This part joins a gripper's piston to the two pins that drive its jaws. Datum: the line through both pins; x runs back to the piston.

- Pins of 10 mm, 20 mm each side of the rod's axis, turning in drawn cup needle bearings 14 x 15
- The part runs inside levers whose cheeks are 20 mm apart
- It passes two shaft waists with their surfaces 30.5 mm from the axis over a length of 15.6 mm; beyond that they curve toward the part at R1.5
- Side guides 59.06 mm apart before a 0.025 loss to coating; they take side force near closure
- Gland bore 16 mm; stroke 42.8 mm
- Piston socket 16 mm, its bottom at x = 95.9, held by an M10 x 20 screw; an O-ring in the socket and a bonded seal under the screw's head keep air out of the rod
- An adjustable stop screw M8 x 45 in front, on the axis; screwed home, its face is 11 mm before the datum
- Pull 1.7 kN; each pin up to 5.4 kN, mostly across the rod
- Greased, -10 to 90 °C
- 300 a year

Rod and crosshead are one piece, so no joint can loosen or go out of square. The T is milled from heat-treated 42CrMo4 flat bar and its stem turned. The stem is induction hardened for the gland, and stem, guide ends and bearing seats are ground.

The crosshead is 59 wide and clears each shaft waist by 1 mm, and by 0.8 at its edges, where the waist curves out. It is 17 thick, 1.5 clear of each lever cheek. Rear corners of R2.5 lead it between the guides.

Each bearing is pressed 16 deep to a shoulder, in a 13.98 seat with a relief of 14.4 x 0.8 for the grinding wheel. That leaves about 2.5 mm of steel round it at the end, and 2.3 at the relief.

The stem is 15.96 across. It is drilled 8.5 from behind as far as the crosshead's M8 thread, which gives the long stop screw room; the rear end is tapped for the piston screw. There, 1.7 kN on 121 mm² gives 14 MPa.

A stop screw with the usual 28 mm of thread jams on its plain shank: 12 mm short of home if the crosshead's M8 thread starts right under the countersink, and still 8 mm short in this part. The jaws then can't open fully. The gripper's designer is therefore asked to order the M8 x 45 threaded up to its head. Such a thread runs out up to three pitches, 3.75 mm, before the head, so the first 4 mm under the countersink are drilled out to 8.4. That leaves 12.6 mm of M8 thread.

CAD program (build123d, mm):

```python
"""Piston rod."""

import math
from build123d import *

FIT = 0.04  # slip fit, taken off the shaft
BREAK = 0.4  # broken edge
CORE = {3: 2.5, 4: 3.3, 5: 4.2, 8: 6.8, 10: 8.5}
SUNK_HEAD = {4: (8.96, 2.5), 8: (17.92, 5)}  # ISO 10642 head diameter and key
NOSE_X = -32
REAR_X = 139
SHAFT_Z = 40  # each shaft from the piston's axis
OPEN, OVERGRIP = 90, 2
PIN_Z = 20
PIN_X = 17.5  # with the jaws parallel
WEDGE = 10.5  # slot against the piston's travel, with the jaws parallel
PIN_DROP = SHAFT_Z - PIN_Z
SLOT_OFFSET = PIN_DROP * math.cos(math.radians(WEDGE)) - PIN_X * math.sin(math.radians(WEDGE))


def pin_x(jaw_angle):
    slant = math.radians(WEDGE + jaw_angle)
    return (PIN_DROP * math.cos(slant) - SLOT_OFFSET) / math.sin(slant)


TRAVEL_BACK = pin_x(-OVERGRIP) - PIN_X
TRAVEL_OUT = PIN_X - pin_x(OPEN)
CROSS_W = 59
COVER_T = 4
COVER_PLAY = 0.2
COVER_X = REAR_X - COVER_T - COVER_PLAY
PISTON_L = 22
PISTON_STOP = 0.5
SOCKET = 6
PISTON_M = 10
PISTON_X = COVER_X - PISTON_STOP - PISTON_L - TRAVEL_BACK
ROD_D = 16
ROD_L = PISTON_X + SOCKET - PIN_X
ROD_TAP, ROD_LEAD_L, ROD_LEAD = 18, 1.5, 0.5
ROD_RELIEF_D, ROD_RELIEF_W, ROD_RELIEF_RAMP, ROD_RELIEF_R = 15.4, 2.5, 1.1, 0.6  # undercut DIN 509 E
CROSS_X, CROSS_T, CROSS_FRONT_R, CROSS_REAR_R = 9.5, 17, 5, 2.5
CUP_L = 15
CUP_SEAT_D = 13.98
CUP_SEAT, CUP_SHOULDER_D = (CROSS_T + CUP_L) / 2, 12
CUP_RELIEF_D, CUP_RELIEF_W = 14.4, 0.8  # the wheel that grinds the seat runs out here
STOP_M = 8
STOP_TAP = 20
STOP_RELIEF_D, STOP_RELIEF = 8.4, 4  # under the countersink; the stop screw is threaded up to its head, and its thread runs out here
BUFFER_T = 2
BUFFER_SEAT = 1.5
STOP_X = NOSE_X - BUFFER_SEAT + BUFFER_T + TRAVEL_OUT
STOP_SINK_D = SUNK_HEAD[STOP_M][0] - 2 * (PIN_X - CROSS_X - STOP_X)  # screwed home, the stop allows 180 degrees
UP = (Align.CENTER, Align.CENTER, Align.MIN)


def seat(d, depth, lead=BREAK):
    """A hole with a chamfered mouth at each open location."""
    CounterSinkHole(d / 2, d / 2 + lead, depth, counter_sink_angle=90)


def tapped(m, depth, drilled):
    seat(m, depth, 0.05 * m)
    Hole(CORE[m] / 2, drilled)


def across(x):
    """A plane square to the rod that looks toward the jaws: its x is the part's z, along the pins."""
    return Plane((x, 0, 0), x_dir=(0, 0, 1), z_dir=(-1, 0, 0))


rod = ROD_D - FIT
with BuildPart() as piece:
    with BuildSketch() as crosshead:
        Rectangle(2 * CROSS_X, CROSS_W)
        fillet(crosshead.vertices().group_by(Axis.X)[0], CROSS_FRONT_R)
        fillet(crosshead.vertices().group_by(Axis.X)[-1], CROSS_REAR_R)  # these lead it between the rails
    extrude(amount=CROSS_T / 2, both=True)
    with BuildSketch():
        with BuildLine():
            root = RadiusArc((CROSS_X, ROD_RELIEF_D / 2 + ROD_RELIEF_R), (CROSS_X + ROD_RELIEF_R, ROD_RELIEF_D / 2), -ROD_RELIEF_R)
            Polyline(root @ 1, (CROSS_X + ROD_RELIEF_W - ROD_RELIEF_RAMP, ROD_RELIEF_D / 2), (CROSS_X + ROD_RELIEF_W, rod / 2),
                     (ROD_L - ROD_LEAD_L, rod / 2), (ROD_L, rod / 2 - ROD_LEAD), (ROD_L, 0), (CROSS_X, 0), root @ 0)
        make_face()
    revolve(axis=Axis.X)
    with Locations((0, PIN_Z, CROSS_T / 2), (0, -PIN_Z, CROSS_T / 2)):
        seat(CUP_SEAT_D, CUP_SEAT)
        Hole(CUP_SHOULDER_D / 2)
        with Locations((0, 0, -CUP_SEAT)):
            Cylinder(CUP_RELIEF_D / 2, CUP_RELIEF_W, align=UP, mode=Mode.SUBTRACT)
    with Locations(Plane.YZ.offset(ROD_L)):
        tapped(PISTON_M, ROD_TAP, ROD_L + CROSS_X - STOP_TAP)
    with Locations(across(-CROSS_X)):
        CounterSinkHole(STOP_M / 2, STOP_SINK_D / 2, STOP_TAP + 1, counter_sink_angle=90)
        Hole(STOP_RELIEF_D / 2, (STOP_SINK_D - STOP_M) / 2 + STOP_RELIEF)

result = piece.part
```
